This is the left half of the cover round a drone's motor mount; a mirrored right half closes it. We need 1,200 a year. Datum: motor axis crossing the arm tube's axis, x outward, y left, z up.

Inside are the 45 mm tube, hollow carbon fibre with a 2 mm wall, and an aluminium mount, 70 mm long about x = 0, 78 mm wide at its top (z = 31), with flanks at y = ±26.5 and its foot at z = -38. M4 bolts cross both halves at x = -121 (through the tube) and x = -5 (through the mount), z = 12; their 7 mm heads seat on this side.

The spinning motor bell, 133 mm across, begins at z = 47. The controller's housing ends at x = -152. Three 6.5 mm motor leads and the lamp's lead come from it through the neck, over the tube, and reach up to z = 32 there.

Below, leave ways for a 50 mm round boot at x = 0, a hose and two leads at about x = 55, and a 50 × 38 mm lamp lens at x = -108. The lens's flange and board, 3.6 mm thick together, rest inside at z = -35 and must be held.

Sun, rain, pesticide, downwash.

At this volume a mould pays, and ASA stands years of sun. I part the cover on the arm's middle plane, so each half pulls straight off sideways. The wall is 2.5 mm, the draft 1 degree, and inside corners are rounded by 1.25 mm. The openings shut core on cavity with a 3 degree lean, so no slides are needed.

The bolts must not crush a hollow shell. Inside, one boss is shaped to the tube and the other lands on the mount's flank, so only 7 mm and 3 mm of plastic are squeezed. That alone doesn't save them: at its usual 2 N·m an M4 pulls about 2,500 N, which is 110 MPa on the 22.6 mm² of ASA under its head, over twice what ASA bears, and the neck's bolt would pinch the hollow tube as hard. So I give both bolts lock nuts, which stay put without a hard pull, and set the torque at only 0.4 N·m beyond the nuts' own drag: about 500 N, or 22 MPa. Outside, each head sits in a pocket. Its floor is a hexagon 7.2 mm across, so the mirrored half can hold the 7 mm lock nut there while the bolt is turned from this side.

The top ends at z = 45, 2 mm under the bell, in a collar 131 mm across. The neck starts at x = -151, 1 mm from the controller's housing. Two ribs stand 0.1 mm over the lamp board and trap it with the lens. The half is about 70 mm wide at the motor and hollowed along its flank.

The model, in FreeCAD:

```python
"""Left pod shell."""

import math
import FreeCAD as App
import Part
from FreeCAD import Vector

TUBE_D = 45
POD_WALL, DRAFT = 2.5, 1
SHUT_OFF = 3
CORNER_R = 1.25
POD_ROWS = [  # x, top, half width, chine, half width of the sole, bottom
    (-155, 39, 32, -24, 29, -38), (-125, 39, 33, -24, 29, -38), (-98, 39, 36, -24, 30, -38), (-72, 40, 47, -22, 32, -39),
    (-46, 41, 61, -17, 34, -42), (-20, 42, 68, -14, 35, -44), (4, 42, 70, -14, 35, -44), (28, 42, 68, -14, 35, -43),
    (52, 41, 59, -16, 34, -40), (72, 39, 47, -17, 31, -35), (90, 36, 34, -14, 27, -30)]
POD_NOSE = [(72, -50), (86, 20), (64, 48)]  # the nose facet, from below: x, z
SCOOP_AXIS, SCOOP = (87, -37), [(-100, 43), (-8, 53), (84, 37)]  # y, z of the barrel that hollows each flank; x and radius along it
POD_START, POD_COLLAR_D, POD_TOP = -151, 131, 45
POD_BOLTS, POD_BOLT_Z = ((-121, 26), (-5, 29.5)), 12  # x and y of each bolt's seat; z of both bolts
HOSE_EXIT_X = 57
LAMP_X = -108
LAMP_SIZE = (50, 38)
LAMP_Z = -35
BOARD = 1.6
MOUNT_WALL = 4
BOOT_D = 50
X, Y, Z = Vector(1, 0, 0), Vector(0, 1, 0), Vector(0, 0, 1)
CLEAR = {3: 3.4, 4: 4.5, 5: 5.5, 6: 6.6, 8: 8.4}


def sin(degrees):
    return math.sin(math.radians(degrees))


def cos(degrees):
    return math.cos(math.radians(degrees))


def tan(degrees):
    return math.tan(math.radians(degrees))


def rounded(points, across=X, up=Z, origin=Vector(0, 0, 0)):
    """A closed wire from corners (x, y) or (x, y, radius), measured across and up from origin."""
    spots, runs = [origin + across * p[0] + up * p[1] for p in points], []
    for k, corner in enumerate(spots):
        radius = points[k][2] if len(points[k]) > 2 else 0
        if not radius:
            runs.append((corner,))
            continue
        back, on = (spots[k - 1] - corner).normalize(), (spots[(k + 1) % len(spots)] - corner).normalize()
        half = back.getAngle(on) / 2
        reach, rise = radius / math.tan(half), radius / math.sin(half) - radius
        runs.append((corner + back * reach, corner + (back + on).normalize() * rise, corner + on * reach))
    edges = []
    for run, following in zip(runs, runs[1:] + runs[:1]):
        if len(run) == 3:
            edges.append(Part.Arc(*run).toShape())
        edges.append(Part.LineSegment(run[-1], following[0]).toShape())
    return Part.Wire(edges)


def box_corners(u0, u1, v0, v1):
    return [(u0, v0), (u1, v0), (u1, v1), (u0, v1)]


def prism(xs, zs, start, end, taper):
    """A block from y = start to y = end, narrowing by taper degrees a side."""
    slim = (end - start) * tan(taper)
    outlines = [rounded(box_corners(xs[0] + s, xs[1] - s, zs[0] + s, zs[1] - s), origin=Vector(0, y, 0))
                for y, s in ((start, 0), (end, slim))]
    return Part.makeLoft(outlines, True, True)


def span(size, centre=0):
    return (centre - size / 2, centre + size / 2)


def post(point, d, length):
    """A round boss that stands on point along y, widening by the draft."""
    return Part.makeCone(d / 2, d / 2 + length * tan(DRAFT), length, point, Y)


def beyond(point, way):
    """All that lies past point along way, to trim with."""
    return Part.makeCylinder(400, 400, point, way)


def new_edges(shape, *before):
    """The edges of shape that lie on no edge of the shapes it was made from."""
    old = Part.Compound([edge for s in before for edge in s.Edges if not edge.Degenerated])
    out = []
    for edge in shape.Edges:
        if edge.Degenerated:
            continue
        middle = edge.valueAt((edge.FirstParameter + edge.LastParameter) / 2)
        if Part.Vertex(middle).distToShape(old)[0] > 1e-3:
            out.append(edge)
    return out


def evenly(rows, count):
    """Rows at even steps of their first number, on curves that never overshoot the given ones."""
    rates = [[(v - u) / (b[0] - a[0]) for u, v in zip(a, b)] for a, b in zip(rows, rows[1:])]
    slopes = [rates[0], *([2 * p * q / (p + q) if p * q > 0 else 0 for p, q in zip(a, b)] for a, b in zip(rates, rates[1:])), rates[-1]]
    out = []
    for i in range(count):
        x = rows[0][0] + (rows[-1][0] - rows[0][0]) * i / (count - 1)
        k = min(sum(row[0] <= x for row in rows), len(rows) - 1) - 1
        step = rows[k + 1][0] - rows[k][0]
        t = (x - rows[k][0]) / step
        out.append([(1 + 2 * t) * (1 - t) ** 2 * a + t * (1 - t) ** 2 * step * p + t * t * (3 - 2 * t) * b + t * t * (t - 1) * step * q
                    for a, b, p, q in zip(rows[k], rows[k + 1], slopes[k], slopes[k + 1])])
    return out


def inset(outlines, stations, wall):
    """The sections of a loft, each moved in so that the wall is even along the loft's slope. Corners run anticlockwise."""
    out = []
    for k, points in enumerate(outlines):
        a, b = max(k - 1, 0), min(k + 1, len(outlines) - 1)
        sides = []
        for i, p in enumerate(points):
            j = (i + 1) % len(points)
            along = Vector(points[j][0] - p[0], points[j][1] - p[1], 0).normalize()
            inward = Vector(-along.y, along.x, 0)
            drift = sum(inward.dot(Vector(*outlines[b][n][:2]) - Vector(*outlines[a][n][:2])) for n in (i, j)) / 2
            sides.append((inward, inward.dot(Vector(*p[:2])) + wall * math.hypot(1, drift / (stations[b] - stations[a]))))
        moved = []
        for p, (m, c), (n, d) in zip(points, sides[-1:] + sides, sides):
            turn = m.x * n.y - m.y * n.x
            x, y = (c * n.y - d * m.y) / turn, (d * m.x - c * n.x) / turn
            moved.append((x, y, p[2] - wall if len(p) > 2 else 0))
        out.append(moved)
    return out


def pod_section(top, half, chine, sole, bottom):
    """Half of the pod across the arm, as (y, z); it starts beyond the parting, which trims it."""
    lean = tan(DRAFT)
    return [(-8, bottom - 8 * lean), (sole, bottom + sole * lean, 5), (half, chine, 10), (half - 1, top - half * lean, 10), (-8, top + 8 * lean)]


def pod_body(wall=0):
    """The left half of the pod, or with wall the room in it, which runs on past the pod's start and top."""
    rows = evenly(POD_ROWS, 19)
    stations, outlines = [row[0] for row in rows], [pod_section(*row[1:]) for row in rows]
    if wall:
        outlines = inset(outlines, stations, wall)
    crown = 110  # the nose facet is turned about an axis this far behind the motor
    sections = [rounded(points, Y, Z, Vector(x, 0, 0)) for x, points in zip(stations, outlines)]
    blank = Part.makeLoft(sections, True, False, False, 8).cut(beyond(Vector(0, 0, 0), -Y))

    (x0, z0), (x1, z1), (x2, z2) = POD_NOSE
    facet = [(x0 - wall, z0), (x1 - wall * 1.1, z1 - wall * 0.3, 14 - wall), (x2 - wall * 1.55, z2), (x1 + 60, z2), (x1 + 60, z0)]
    nose = Part.Face(rounded(facet)).revolve(Vector(-crown, 0, 0), Z, 40)
    body = blank.cut(nose)
    if wall:
        body = body.makeFillet(CORNER_R, [edge for edge in new_edges(body, blank, nose) if edge.CenterOfMass.y > 1])

    y, z = SCOOP_AXIS
    rim = [Vector(x, y + radius + wall, z) for x, radius in SCOOP]
    arc = Part.Arc(*rim).toShape()
    sides = Part.makePolygon([rim[-1], Vector(SCOOP[-1][0], y, z), Vector(SCOOP[0][0], y, z), rim[0]])
    barrel = Part.Face(Part.Wire([arc] + sides.Edges)).revolve(Vector(0, y, z), X, 360)
    scooped = body.cut(barrel)
    if wall:
        scooped = scooped.makeFillet(CORNER_R, new_edges(scooped, body, barrel))

    radius = POD_COLLAR_D / 2 - wall
    outline = [(0, 28), (radius - 5, 28), (radius + 1, 36), (radius, POD_TOP + 3 + wall), (0, POD_TOP + 3 + wall)]
    collar = Part.Face(rounded(outline)).revolve(Vector(0, 0, 0), Z, 180)
    body = scooped.fuse(collar).removeSplitter()
    if wall:
        return body
    foot = max(new_edges(body, scooped, collar), key=lambda edge: edge.CenterOfMass.y)
    body = body.makeFillet(CORNER_R, [foot])
    body = body.cut(beyond(Vector(0, 0, POD_TOP), Vector(0, sin(DRAFT), cos(DRAFT))))
    return body.cut(beyond(Vector(POD_START, 0, 0), Vector(-cos(SHUT_OFF), sin(SHUT_OFF), 0)))


MOUNT_SIDE = TUBE_D / 2 + MOUNT_WALL
POD_BOSS_D, POD_POCKET_D = 13, 9
POD_NEST, POD_NEST_FLATS = 3, 7.2  # the floor of each pocket takes the bolt's head here, and an M4 lock nut in the mirrored half; tighten 0.4 N·m beyond its drag


def pod_room():
    """What the core forms in the left shell: its room with the openings, less bosses and ribs."""
    (neck, _), (middle, _) = POD_BOLTS
    neck_boss = post(Vector(neck, 12, POD_BOLT_Z), POD_BOSS_D, 40)
    neck_boss = neck_boss.cut(Part.makeCylinder((TUBE_D + 0.04) / 2, -POD_START, Vector(POD_START, 0, 0), X))
    middle_boss = post(Vector(middle, MOUNT_SIDE, POD_BOLT_Z), POD_BOSS_D, 60)

    body = pod_body(POD_WALL)
    room = body.cut(neck_boss).cut(middle_boss)
    room = room.makeFillet(CORNER_R, new_edges(room, body, neck_boss, middle_boss))
    for x in span(LAMP_SIZE[0] - 8, LAMP_X):
        room = room.cut(prism((x - 1, x + 1), (LAMP_Z + 2 + BOARD + 0.1, LAMP_Z + 9), LAMP_SIZE[1] / 2 - 1, 36, -0.5))
    for d, x in ((BOOT_D + 1, 0), (20, HOSE_EXIT_X - 2)):
        room = room.fuse(Part.makeCylinder(d / 2, 20, Vector(x, 0, -52), Z))
    lamp = prism(span(LAMP_SIZE[0] + 1.8, LAMP_X), (-52, LAMP_Z + 2), 0, LAMP_SIZE[1] / 2 + 0.3, SHUT_OFF)
    return room.fuse(lamp).removeSplitter()


def pod_blank():
    """The left shell before it is hollowed, with the bolt pockets that the cavity forms."""
    part = pod_body()
    for x, seat in POD_BOLTS:
        part = part.cut(post(Vector(x, seat + POD_NEST, POD_BOLT_Z), POD_POCKET_D, 50))
        hexagons = []
        for rise in (0, POD_NEST):
            r = (POD_NEST_FLATS / 2 + rise * tan(DRAFT)) / cos(30)
            corners = [(r * sin(60 * k), r * cos(60 * k)) for k in range(6)]
            hexagons.append(rounded(corners, origin=Vector(x, seat + rise, POD_BOLT_Z)))
        part = part.cut(Part.makeLoft(hexagons, True, True))
        part = part.cut(Part.makeCylinder(CLEAR[4] / 2, seat, Vector(x, 5, POD_BOLT_Z), Y))
    return part


def make_left_pod_shell():
    return pod_blank().cut(pod_room())


result = make_left_pod_shell()
Part.show(result)
```
